A crawler's idler wheel turns on a fixed axle, which slides fore and aft to tension the track or free it. Design that axle. Stations are in mm outward from the body's side wall.

- 0 to 5 and 112 to 117: side plates, each with a slot 12.5 high in which the axle slides without turning. The wall closes the first slot behind.
- 38 to 47 and 88.5 to 97.5: two ball bearings, bore 15, inner ring 20.4 outside. They are pressed into the wheel, and their inner rings must slide on to the axle and stay put sideways.
- 5 and 122.5: centres of two M5 screws, running fore and aft, that move the axle along.
- Track pull: 600 N in all, centred at 55.5.
- Wet and gritty all day.
- 400 a year.

Water rules out plain steel, and the threads and grooves want a free-cutting grade, so the axle is turned from stainless 303, 129.5 mm long.

The bearing lands are 14.99 mm, so the rings slide on. Between them a 19 mm shoulder, 41.5 mm long, meets the inner rings but stays inside their 20.4 mm edge. Grooves of 14.3 x 1.1 mm just outside the bearings take circlips.

Both ends have flats 12 mm apart, which slide in the slots and stop the axle turning. The inner end stops 0.5 mm short of the wall. An M5 thread crosses the axle at each screw's station.

The inner screw carries about 340 N, which makes 340 x 37.5 = 12,750 N mm at the inner bearing. On 15 mm that is about 39 MPa, and the groove beside it sees the same.

The part in CadQuery (millimetres):

```python
"""Idler axle, along z, with its screws along x. z = 0 is the crawler's middle; the side wall, station 0, is at z = 138."""

import cadquery as cq

BOX_Y = 138
TRACK_Y = 193.5
WEB_IN = -17.5
HUB_OUT = 42
PLATE_T = 5
PLATE_Y = 250
INNER_Y = BOX_Y + PLATE_T
AXLE_FLATS = 12
JACK_H = 5.5
B6002 = (15, 32, 9, 20.4)
SLIP = 0.01

HUB_FROM, HUB_TO, OUTER_Y = TRACK_Y + WEB_IN, TRACK_Y + HUB_OUT, PLATE_Y + PLATE_T
IDLER_AXLE = [(B6002[0] - SLIP, BOX_Y + 0.5, HUB_FROM + B6002[2]), (19, HUB_FROM + B6002[2], HUB_TO - B6002[2]), (B6002[0] - SLIP, HUB_TO - B6002[2], OUTER_Y + 2 * JACK_H + 2)]
IDLER_GROOVES = [(14.3, HUB_FROM - 1.1, 1.1), (14.3, HUB_TO, 1.1)]
JACK_Y = (INNER_Y, OUTER_Y + JACK_H)
IDLER_FLATS = [(IDLER_AXLE[0][1], INNER_Y + 0.2), (PLATE_Y - 0.2, IDLER_AXLE[-1][2])]


def shaft(lands, grooves=(), edge=0.5):
    """A shaft of three lands (diameter, from, to), thickest in the middle, with its circlip grooves and each edge that stands out chamfered."""
    (d0, start, low), (d1, _, high), (d2, _, end) = lands
    r0, r1, r2 = d0 / 2, d1 / 2, d2 / 2
    part = (
        cq.Workplane("XZ")
        .polyline([
            (0, start), (r0 - edge, start), (r0, start + edge), (r0, low),
            (r1 - edge, low), (r1, low + edge), (r1, high - edge), (r1 - edge, high),
            (r2, high), (r2, end - edge), (r2 - edge, end), (0, end),
        ])
        .close()
        .revolve(360, (0, 0, 0), (0, 1, 0))
    )
    for d, z, width in grooves:
        ring = cq.Workplane("XY", origin=(0, 0, z)).circle(d).circle(d / 2).extrude(width)
        part = part.cut(ring)
    return part


axle = shaft(IDLER_AXLE, IDLER_GROOVES)

for z0, z1 in IDLER_FLATS:
    middle = (AXLE_FLATS / 2 + 10) / 2
    flats = (
        cq.Workplane("XY", origin=(0, 0, z0))
        .pushPoints([(0, -middle), (0, middle)])
        .rect(20, 10 - AXLE_FLATS / 2)
        .extrude(z1 - z0)
    )
    axle = axle.cut(flats)

screws = cq.Workplane("YZ").pushPoints([(0, y) for y in JACK_Y]).circle(5 / 2).extrude(10, both=True)
axle = axle.cut(screws)

result = axle
```
